- Carries one end of a conveyor rail that moves sideways to suit the board width. One at each end of the rail, 400 a year.
- Datum: midway between a guide rod and a lead screw, both along y, 40 mm apart at the same height. The two change sides at the other end of the rail.
- The rod's ball bush is 21 mm across and the screw's nut 21.07 mm. Both are 30 mm long.
- The rail's underside is at z = 30. It is 12 mm thick, from y = 20 to 32, measured from the front end of the bush.
- At one end of the rail, a 20 mm wide sensor flag hangs on this part, its back at x = 45, with M4 screws at y = 15, z = 8 and 22.
- Moves along y at 20 mm/s, with up to 1,000 N of thrust if it jams.

Rod and screw lie at one height, so friction on the rod does not tip the block up or down. Both bores are the same size, 21.03 mm, and symmetrical, so one part fits either end of the rail. The bush is bonded in and the nut pressed.

The block is 90 x 30 x 50 mm, milled from 6061 plate and anodised. The 30 mm depth holds bush and nut over their full length, with 19 mm of metal between the bores. Its rear 10 mm lies under the rail. Two M4 x 60 screws pass up through the block at x = ±38, 5 mm clear of the bores, and reach 10 mm into the rail. The M4 threads for the flag are in one end face.

CAD program (CadQuery, mm):

```python
"""Width block."""

import cadquery as cq

PITCH = {2: 0.4, 2.5: 0.45, 3: 0.5, 4: 0.7, 5: 0.8, 6: 1, 8: 1.25, 20: 2.5}  # ISO 261, coarse
CLEARANCE = {2: 2.4, 2.5: 2.9, 3: 3.4, 4: 4.5, 5: 5.5, 6: 6.6, 8: 9}  # ISO 273, medium


def pm(half, mid=0):
    """The two values that lie half to each side of mid."""
    return (mid - half, mid + half)


def grid(first, second):
    return [(a, b) for a in first for b in second]


SHEET = 2
LEAD_IN = 0.5
X_SCREW_Z = 815
FLAG_SCREW = (4, 8)  # diameter, length
BOND = 0.03
BELT_Z = 880
RAIL_TOP = BELT_Z + 5
REAR_RAIL_H = 60
WIDTH_Z = 795
WIDTH_BLOCK = (90, 30, 50)
WIDTH_BORES = 20
WIDTH_BORE = 21
WIDTH_BLOCK_SCREW = 4

top = RAIL_TOP - REAR_RAIL_H - WIDTH_Z
flag_z = X_SCREW_Z - WIDTH_Z
d, length = FLAG_SCREW
tap_depth = length + 4 * PITCH[d] - SHEET  # four pitches past the tips

slide = (
    cq.Workplane("XY", origin=(0, 0, top - WIDTH_BLOCK[2]))
    .box(*WIDTH_BLOCK, centered=(True, False, False))
    # Fitting bores with a lead-in chamfer
    .copyWorkplane(cq.Workplane("XZ"))
    .pushPoints(grid(pm(WIDTH_BORES), [0]))
    .hole(WIDTH_BORE + BOND)
    .faces("<Y")
    .edges("%CIRCLE")
    .chamfer(LEAD_IN)
    # Clearance holes for the block's screws
    .copyWorkplane(cq.Workplane("XY", origin=(0, 0, top)))
    .pushPoints(grid(pm(38), [25]))
    .hole(CLEARANCE[WIDTH_BLOCK_SCREW])
    # Tapped holes for the flag's screws
    .copyWorkplane(cq.Workplane("YZ", origin=(WIDTH_BLOCK[0] / 2, 0, 0)))
    .pushPoints(grid([WIDTH_BLOCK[1] / 2], (flag_z + 2, flag_z - 12)))
    .hole(d, tap_depth)
)

result = slide
```
